We need the body-side half of a wind-up figure's right arm. It closes the arm's hollow outer half and hangs it on the shoulder shaft. Datum is the shaft's axis, which is level.

The shaft ends in a 3.4 mm collar, with its face 27.2 mm from the body's middle. A 2 mm tenon goes on through your part and is riveted over a 5 mm wave washer, 0.5 mm high. A forced arm must slip there. The arm leans 3.5°, hand inward. The body reaches 24.8 mm from its middle at the belt, 35 mm below the axis.

The outer half's edge curve is supplied. It has a 1.6 mm skirt and three tabs, 3 mm wide and 0.22 mm thick, to be folded on your body side. They stand 5.9 mm forward and 8 mm down, 6 mm aft and 29 mm down, and 1.4 mm forward and 44.5 mm down. Printed finish, indoors, 30,000 a year.

The part has to close a curved edge, take three tabs and give the shaft a square seat on a leaning arm. I make it a shallow pan, drawn from 0.22 mm printed tinplate, trimmed, then pierced.

The wall is 2.3 mm deep and stands outside the skirt with 0.35 mm of play. That play has a purpose: it keeps the three slots, 0.5 x 3.3 mm, on the flat floor, where a punch can cut them. Without it they would run into the 0.5 mm edge radius.

At the shoulder a 6 mm boss rises 0.7 mm toward the body. Its face is tilted 3.5° to the floor, so it sits flat on the collar, and the washer fits in its hollow. The boss also holds the leaning arm off the body: about 0.9 mm remains at the belt, against 0.2 mm without it. The tenon hole is 2.1 mm, so the arm can turn when forced.

The part in CadQuery (millimetres):

```python
"""Right inner arm: X forward, Y up along the arm, Z outward, square to the pan's floor.

The shoulder shaft's axis is at X = 0, Y = 102, and the pan's open rim at Z = 0.
The coordinates below are those of the left arm, with X aft; the last line mirrors them.
"""

import math
import cadquery as cq

TIN = 0.22  # tinplate of both halves of the arm
PLAY = 0.1
TAB_WIDTH = 3
SLOT_LENGTH = TAB_WIDTH + 0.3
SHOULDER_Z = 102
CLAW = [(-17.6, 62.6, 1.8), (-15.6, 57.9, 1.8), (-7.6, 59.4, 1.5), (-6.6, 53.7, 1.8), (-1.4, 53.6, 1.8)]
ARM_OUTLINE = [*CLAW, (-1.4, 61.4, 1), (-0.2, 62.2, 2), (8.2, 76.2, 6), (12.5, 79.7, 5), (9.9, 84.9, 3), (11.9, 88.6, 4), (4.4, 104.2, 8), (1.8, 107.2, 3), (-4.2, 107.2, 4),
               (-6.3, 102.2, 5), (-5.6, 88.4, 5), (-6.5, 85.6, 4), (-5.7, 83.1, 2), (-6.7, 80.7, 4), (-5.5, 77.4, 3), (-8.2, 73.7, 8), (-10.1, 67, 0.8)]
ARM_LEAN = 3.5
ARM_TABS = [(-5.85, 94, 3), (6, 73, 149), (-1.4, 57.5, 180)]  # place, and the way they fold behind the inner half
PAN_DEEP, PAN_PLAY, PAN_EDGE = 2.3, 0.35, 0.5  # the play keeps the slots on the pan's flat floor, where a punch can cut them
PAN_BOSS_D, PAN_BOSS_HIGH = 6, 0.7  # seat of the shoulder shaft
SHOULDER_D = 2


def rounded_polygon(corners):
    """A wire through corners (x, y) or (x, y, radius)."""
    face = cq.Face.makeFromWires(cq.Wire.makePolygon([cq.Vector(*c[:2]) for c in corners], close=True))
    for x, y, *radius in corners:
        if radius:
            corner = cq.selectors.NearestToPointSelector((x, y, 0)).filter(face.Vertices())
            face = face.fillet2D(radius[0], corner)
    return face.outerWire()


def turned(profile):
    """The solid of revolution about Z with this profile of (radius, z) corners."""
    sketch = cq.Sketch().face(rounded_polygon(profile))
    return cq.Workplane("XZ").placeSketch(sketch).revolve(360, (0, 0, 0), (0, 1, 0))


PAN_SLOT = (0.5, SLOT_LENGTH, 0.13)


def pan_form(inset, top=0):
    """The inner half of the left arm, as a solid: a shallow pan with a boss at the shoulder."""
    outline = rounded_polygon(ARM_OUTLINE).offset2D(PAN_PLAY + TIN - inset)[0]
    form = (
        cq.Workplane("XY", origin=(0, 0, inset - PAN_DEEP))
        .placeSketch(cq.Sketch().face(outline))
        .extrude(PAN_DEEP - inset + top)
        .faces("<Z")
        .edges()
        .fillet(PAN_EDGE - inset)
    )
    face = PAN_BOSS_D / 2 - inset * math.tan(math.radians(22.5))
    boss = (
        turned([(0, inset), (face, inset, PAN_EDGE - inset), (face + 1.2, inset + 1.2), (0, inset + 1.2)])
        .rotate((0, 0, 0), (1, 0, 0), -ARM_LEAN)  # the boss's face stands square to the shaft
        .translate((0, SHOULDER_Z, -PAN_DEEP - PAN_BOSS_HIGH))
    )
    return form.union(boss)


def pan_slots():
    """For the tabs of the outer half."""
    length, width, radius = PAN_SLOT
    slot = cq.Workplane("XY").center(0.2, 0).rect(length, width).extrude(-5).edges("|Z").fillet(radius)
    slots = cq.Workplane("XY")
    for x, y, angle in ARM_TABS:
        slots.add(slot.rotate((0, 0, 0), (0, 0, 1), angle).translate((x, y, 0)))
    return slots


def tenon_hole():
    return cq.Workplane("XY").center(0, SHOULDER_Z).circle((SHOULDER_D + PLAY) / 2).extrude(-5)


def make_left_inner_arm():
    pan = pan_form(0).cut(pan_form(TIN, 1))
    for slot in pan_slots().vals():
        pan = pan.cut(cq.Workplane(obj=slot))
    return pan.cut(tenon_hole())


result = make_left_inner_arm().mirror("YZ")
```
